Please design the plate that ties the end of a gantry track to the leg beside it. Three corners of each table use it, so 1,500 a year.

Datum: the track's axis, in the plane of its end face, which is flush with the leg's face. x points away from the table, z up.

- Track: 40 mm wide, 80 high, with M6 threads in its end at x 0, z ±12.
- Leg: its outer corner is at x −88. M8 threads at x −108, z 17.5 and −25. Another bolt's head, 14 mm across, sits at x −183, z 17.5.
- Rack teeth run along the track at x −18 to −20, z 25 to 40. Dust brushed along them must be able to fall out at the end.

Load: 200 N down on the track's axis, with the gantry at this end. Wet, dusty workshop air.

The load hangs 108 mm beside the leg's bolts, so the plate works as a short bracket in its own plane. That suits flat sheet: a 4 mm S235 blank, laser-cut, tumbled and powder coated, with no bend and no weld.

It reaches from x −123 to 28 and from z −42 to 42, so it covers the track's outer part and both leg bolts, and stays well short of the next bolt's head. Between track and leg its top edge drops to z 23. This leaves the end of the rack's teeth open for the dust.

The narrowest section beside the leg is 65 mm high. There 200 N × 90 mm gives 18 N m, and 18,000 / (4 × 65² / 6) = 6 MPa. Strength is no issue.

The holes are 6.6 mm for the track and 9 mm for the leg, which gives some play for aligning the track. Corners are rounded to 2 mm.

The model, in FreeCAD:

```python
"""Track end plate."""

import FreeCAD as App
import Part
from FreeCAD import Vector

UP = Vector(0, 0, 1)
BOTH = (-1, 1)
CLEAR = {2: 2.4, 3: 3.4, 4: 4.5, 5: 5.5, 6: 6.6, 8: 9, 12: 13}  # clearance holes
HALF = 700  # centre to the legs' outer faces
PLATE_T = 4
TUBE = 25
TUBE_BOLTS = (20, 95)  # from the leg's corner
TRAY_Z = 885
TOP_TUBE_Z = TRAY_Z - TUBE / 2
BAR_PORT_Z = 12
TRACK_X = 788
TRACK_Z = 855
END_BOLT_Z = 830


def holes(d, depth, places):
    """Cylinders that reach down from each point, to be cut out as holes."""
    return [Part.makeCylinder(d / 2, depth, Vector(*place), -UP) for place in places]


def outline(points):
    points = [Vector(x, y, 0) for x, y in points]
    return Part.Face(Part.makePolygon(points + points[:1]))


def end_plate(lower_edge):
    """A track's end plate about the track's axis, x outward and y up."""
    inner, top = HALF - TRACK_X - 35, TRAY_Z - TRACK_Z
    plate = outline([(inner, top), *lower_edge, (28, 42), (-6, 42), (-6, 23), (HALF - TRACK_X - 2, 23), (HALF - TRACK_X - 9, top)]).extrude(UP * PLATE_T)
    plate = plate.makeFillet(2, [e for e in plate.Edges if e.BoundBox.ZLength > PLATE_T / 2])
    bar_ports = holes(CLEAR[6], PLATE_T, [(0, s * BAR_PORT_Z, PLATE_T) for s in BOTH])
    bolts = holes(CLEAR[8], PLATE_T, [(HALF - TUBE_BOLTS[0] - TRACK_X, z - TRACK_Z, PLATE_T) for z in (TOP_TUBE_Z, END_BOLT_Z)])
    return plate.cut(bar_ports + bolts)


result = end_plate([(HALF - TRACK_X - 35, -42), (28, -42)])
Part.show(result)
```
